Please design the front end cap of a 35 mm square stepper motor that carries a vacuum nozzle. Datum: the mounting face, with depths measured into the motor.

- Bracket: Ø22 hole, pilot 2 mm high, four M3 screws on a 26 mm square that enter up to 3 mm.
- Stator stack: its end lies at 7 mm. Its corners are ground to Ø41.99 and must be centred with the bearing. Eight pegs Ø1.5 × 0.25 stand on it, at 15.5 and 9.5 mm from the centre lines.
- End windings: 3 mm high, between two octagons 12.55 and 15.75 mm from axis to flat.
- Four M3 tie screws arrive from behind on the same square and end at 3.3 mm.
- Bearing: Ø16 × 5, from 1.4 to 6.4 mm, free to slide. A wave washer and shim ahead of it push with 20 N.
- The Ø8 shaft passes through.

Up to 16 W of motor heat leaves through this cap. We need 5,000 a year.

The cap has to centre the stator on the bearing and lead heat to the bracket. Aluminium does the second, and at 5,000 a year a die casting in A380 gives the pocket without cutting it from solid. Outside walls have 1° draft, the pocket 2°. The lugs' outer faces have 1° too, from the seat toward the tip: straight, they would drag in the die over their 2 mm. It takes 0.035 mm off each at the tip.

What locates is machined: the mounting face, the pilot, the seat at 7 mm, the Ø16 bearing bore and the Ø42 bore of four corner lugs. The lugs reach 2 mm over the stack and leave 0.01 mm of play on diameter.

The octagonal pocket lies 16 mm from the axis, which clears the windings and leaves a 1.5 mm wall at the flats. A boss that ends at 6 mm surrounds all but the last 0.4 mm of the bearing. At its foot a 1 mm lip with a Ø13 hole backs shim and washer, and lets the shaft through.

Four M3 threads run right through, so tie screws and mounting screws share them from opposite ends. Eight Ø2 × 0.5 pits clear the stack's pegs.

The model, in build123d:

```python
"""Front cap."""

import math
from build123d import *

FRAME = 35
CAP_H = 7  # outer face to the seat of the stack
CAP_CORNER = 2.2
CAP_EDGE = 0.3
CAP_DRAFT = 1
CORE_DRAFT = 2
CAP_FLOOR = 1.6
CAP_POCKET = 16  # octagon round the end windings, axis to flat
CAST_R = 0.8
LUG_H = 2
LUG_GAP = 24.6
REGISTER_D = 42  # the lugs centre each cap on the corners of the stack
PILOT_D, PILOT_H = 22, 2  # NEMA 14 face
BOLT_SQUARE = 26  # NEMA 14 face, four M3
PILOT_RECESS_D, PILOT_RECESS_H = 16, 1
LIP_BORE = 13
BOSS_D, FRONT_BOSS_H, REAR_BOSS_H = 19.6, 6, 6.5  # round each bearing
LEAD_IN = 0.3
M3 = 3
SCREW_BOSS_D, SCREW_BOSS_H = 8.2, 3
REST_W, REST_OUT, REST_PLAY = 2, 12, 0.15  # rear cap only: a rib that backs the motor's terminal board
SHEET = 0.5
STATOR_SHEETS = 62
STACK = STATOR_SHEETS * SHEET  # the die gauges the strip, and adds or drops a sheet to hold this within 0.25
MOTOR_L = STACK + 2 * CAP_H
POLES = 8
POLE_ANGLE = 360 / POLES
PEG_U = 15.5
PEG_V = 9.5
PEG_RELIEF_D, PEG_RELIEF_H = 2, 0.5
FORMER_H = 3
BOARD_T = 1
BEARING_D = 16
STACK_AT = -CAP_H - STACK
BOARD_AT = STACK_AT - FORMER_H - BOARD_T
BASE = (Align.CENTER, Align.CENTER, Align.MIN)
TOP = (Align.CENTER, Align.CENTER, Align.MAX)


def tan(degrees):
    return math.tan(math.radians(degrees))


def swung(point, degrees):
    """A point of the XY plane, turned about the axis."""
    return tuple(Vector(*point).rotate(Axis.Z, degrees))[:2]


def half_section(*corners):
    """The section of a round piece through corners (diameter, z)."""
    with BuildSketch(Plane.XZ) as section:
        with BuildLine():
            Polyline([(d / 2, z) for d, z in corners], close=True)
        make_face()
    return section.sketch


BOLTS = [(x * BOLT_SQUARE / 2, y * BOLT_SQUARE / 2) for x, y in ((1, 1), (-1, 1), (-1, -1), (1, -1))]
PEGS = [swung((PEG_U, side * PEG_V), quarter) for quarter in range(0, 360, 90) for side in (-1, 1)]


def cap_outline():
    with BuildSketch(Plane.XY.offset(CAP_H)) as outline:
        Rectangle(FRAME, FRAME)
        chamfer(outline.vertices(), CAP_CORNER)
    return outline.sketch


def cap_block(face_stock=0):
    with BuildPart() as block:
        extrude(cap_outline(), amount=-CAP_H - face_stock, taper=CAP_DRAFT)
        if not face_stock:
            chamfer(block.edges().group_by(Axis.Z)[0], CAP_EDGE)
    return block.part


def cap_blank(face_stock=0, seat_stock=0, rear=False):
    """What both caps share: a drafted block with four lugs, a pocket for the end windings and a bearing boss."""
    with BuildPart() as cap:
        add(cap_block(face_stock))
        extrude(cap_outline(), amount=LUG_H, taper=CAP_DRAFT)  # the die parts at the seat, so the lugs narrow toward their tips
        with BuildSketch(Plane.XY.offset(CAP_H + seat_stock)):
            Circle(REGISTER_D / 2 - seat_stock)
            Rectangle(2 * FRAME, LUG_GAP - 2 * seat_stock)
            Rectangle(LUG_GAP - 2 * seat_stock, 2 * FRAME)
        extrude(amount=LUG_H, mode=Mode.SUBTRACT)
        if not seat_stock:
            with Locations((0, 0, CAP_H + LUG_H)):
                Cone(REGISTER_D / 2, REGISTER_D / 2 + LEAD_IN, LEAD_IN, align=TOP, mode=Mode.SUBTRACT)
        with BuildSketch(Plane.XY.offset(CAP_H + 1)):
            RegularPolygon(CAP_POCKET + tan(CORE_DRAFT), POLES, major_radius=False, rotation=POLE_ANGLE / 2)
        extrude(amount=CAP_FLOOR - CAP_H - 1, taper=CORE_DRAFT, mode=Mode.SUBTRACT)
        with BuildSketch(Plane.XY.offset(CAP_FLOOR)):
            Circle(BOSS_D / 2)
        extrude(amount=(REAR_BOSS_H if rear else FRONT_BOSS_H) - CAP_FLOOR, taper=CORE_DRAFT)
        if rear:
            with BuildSketch(Plane.XY.offset(CAP_FLOOR)):
                with Locations(*BOLTS):
                    Circle(SCREW_BOSS_D / 2)
            extrude(amount=SCREW_BOSS_H - CAP_FLOOR, taper=CORE_DRAFT)
            with BuildSketch(Plane.XY.offset(CAP_FLOOR)):
                SlotOverall(2 * REST_OUT, REST_W)
                split(bisect_by=Plane.YZ)
            extrude(amount=BOARD_AT + MOTOR_L - REST_PLAY - CAP_FLOOR, taper=CORE_DRAFT)
        fillet(cap.edges().filter_by_position(Axis.Z, CAP_FLOOR - 0.01, CAP_FLOOR + 0.01), CAST_R)
    return cap.part


def bearing_seat(floor, top):
    """The H7 bore for a 688 outer ring with its lead-in, and the hole through the lip below it."""
    return half_section((0, -PILOT_H), (LIP_BORE, -PILOT_H), (LIP_BORE, floor), (BEARING_D, floor), (BEARING_D, top - LEAD_IN),
                        (BEARING_D + 2 * LEAD_IN, top), (0, top))


with BuildPart() as cap:
    add(cap_blank())
    revolve(half_section((0, 0), (PILOT_D, 0), (PILOT_D, LEAD_IN - PILOT_H), (PILOT_D - 2 * LEAD_IN, -PILOT_H), (PILOT_RECESS_D, -PILOT_H),
                         (PILOT_RECESS_D, PILOT_RECESS_H - PILOT_H), (0, PILOT_RECESS_H - PILOT_H)), Axis.Z)
    revolve(bearing_seat(0, FRONT_BOSS_H), Axis.Z, mode=Mode.SUBTRACT)
    with Locations(*BOLTS):  # M3 through: tie screws from behind, mounting screws from the front
        Cylinder(M3 / 2, CAP_H, align=BASE, mode=Mode.SUBTRACT)
    with Locations(*[(x, y, CAP_H) for x, y in PEGS]):  # room for the first lamination's pegs
        Cylinder(PEG_RELIEF_D / 2, PEG_RELIEF_H, align=TOP, mode=Mode.SUBTRACT)

result = cap.part
```
